A low vehicle that carries 400 kg racks has a flat steel floor plate, and this upright member stiffens it lengthwise on each side; 400 are needed a year, for dry halls. Measured from the vehicle's mid-length and the plate's top, cross members meet its inner face at x = ±208 to ±213, equipment trays lie across it 110 mm up wherever |x| exceeds 78, a bracket for the body covers is held against its outer face at x = ±11, 166 mm up, cable clips sit at x = 0 and 140, 100 mm up, and a cable crosses it at x = −156, 58 mm up. It must bear 230 N m of upright bending together with 1.2 kN of shear, and nothing may rise more than 184 mm above the plate.

The member is a flat upright wall, so I laser-cut it from 4.76 mm S235, which welds readily to the plate and the cross members. It is 425.5 mm long, ending flush with the cross members' outer faces, and 110 mm high, so the trays rest on its top edge.

Three windows, 90 x 55 mm with 14 mm corners, save mass and let cables through. The strips above and below them are 27.5 mm deep. Across a window, 230 N m gives 27 MPa, and 1.2 kN of shear bends the strips by another 45 MPa: about 72 MPa, well inside S235.

At mid-length a tapered post rises to 179 mm for the cover bracket, with two M4 threads 22 mm apart. Two more M4 threads take the clips.

Three tabs, 30 mm long, drop into slots in the plate and locate the wall for welding. They are unevenly spaced, so it cannot be set in end for end, which would put the outer clip's thread at the wrong end.

The part in build123d (millimetres):

```python
"""Side rib."""

from build123d import *

DOWN = (Align.CENTER, Align.CENTER, Align.MAX)
RIB_T = 4.76
BASE_T = 7.94
BASE_Z = 25
BED = BASE_Z + BASE_T  # top of the base plate
RIB_X = 208
RIB_POST = (40, 212)
TAB_L = 30
TAB_H = 6
RIB_TABS_X = (-175, 0, 160)
POST_H = 110  # the wall's height, up to the trays
BRIDGE_SCREWS = [(-11, 199), (11, 199)]
P_CLIP_SCREW = 13
RIB_CLIPS_X = (0, 140)
RIB_CLIP_Z = 120


def figure(points, radius=0):
    """A polygon; a corner given as (x, y, r) is rounded by its own radius."""
    with BuildSketch(mode=Mode.PRIVATE) as sketch:
        flat = [p[:2] for p in points]
        Polygon(*(flat if sum(a[0] * b[1] - a[1] * b[0] for a, b in zip(flat, flat[1:] + flat[:1])) > 0 else flat[::-1]), align=None)
        for x, y, r in ((*p, radius)[:3] for p in points):
            if r:
                fillet(sketch.vertices().sort_by_distance((x, y, 0))[0], r)
    return sketch.sketch


def bore(places, d, deep):
    """Holes in the part being built, from each place down its z axis."""
    with Locations(*places):
        Cylinder(d / 2, deep, align=DOWN, mode=Mode.SUBTRACT)


def level(points, z):
    return [(x, y, z) for x, y in points]


RIB_TAPS = [(x, z - BED) for x, z in BRIDGE_SCREWS + [(x, RIB_CLIP_Z + P_CLIP_SCREW) for x in RIB_CLIPS_X]]


def rib(long, tabs, windows, post=None):
    """A rib's outline: x along it, y up from the base plate."""
    with BuildSketch(mode=Mode.PRIVATE) as sketch:
        Rectangle(long, POST_H, align=(Align.CENTER, Align.MIN))
        with Locations(*[(x, -TAB_H / 2) for x in tabs]):
            Rectangle(TAB_L, TAB_H)
        if post:
            add(figure([(-post[0], POST_H), (post[0], POST_H), (post[0] / 2, post[1] - BED, 4), (-post[0] / 2, post[1] - BED, 4)]))
        for x, wide in windows:
            with Locations((x, POST_H / 2)):
                RectangleRounded(wide, POST_H / 2, 14, mode=Mode.SUBTRACT)
    return sketch.sketch


with BuildPart() as wall:
    extrude(rib(2 * (RIB_X + RIB_T), RIB_TABS_X, [(-125, 90), (0, 90), (125, 90)], RIB_POST), RIB_T)
    bore(level(RIB_TAPS, RIB_T), 4, RIB_T)

result = wall.part
```
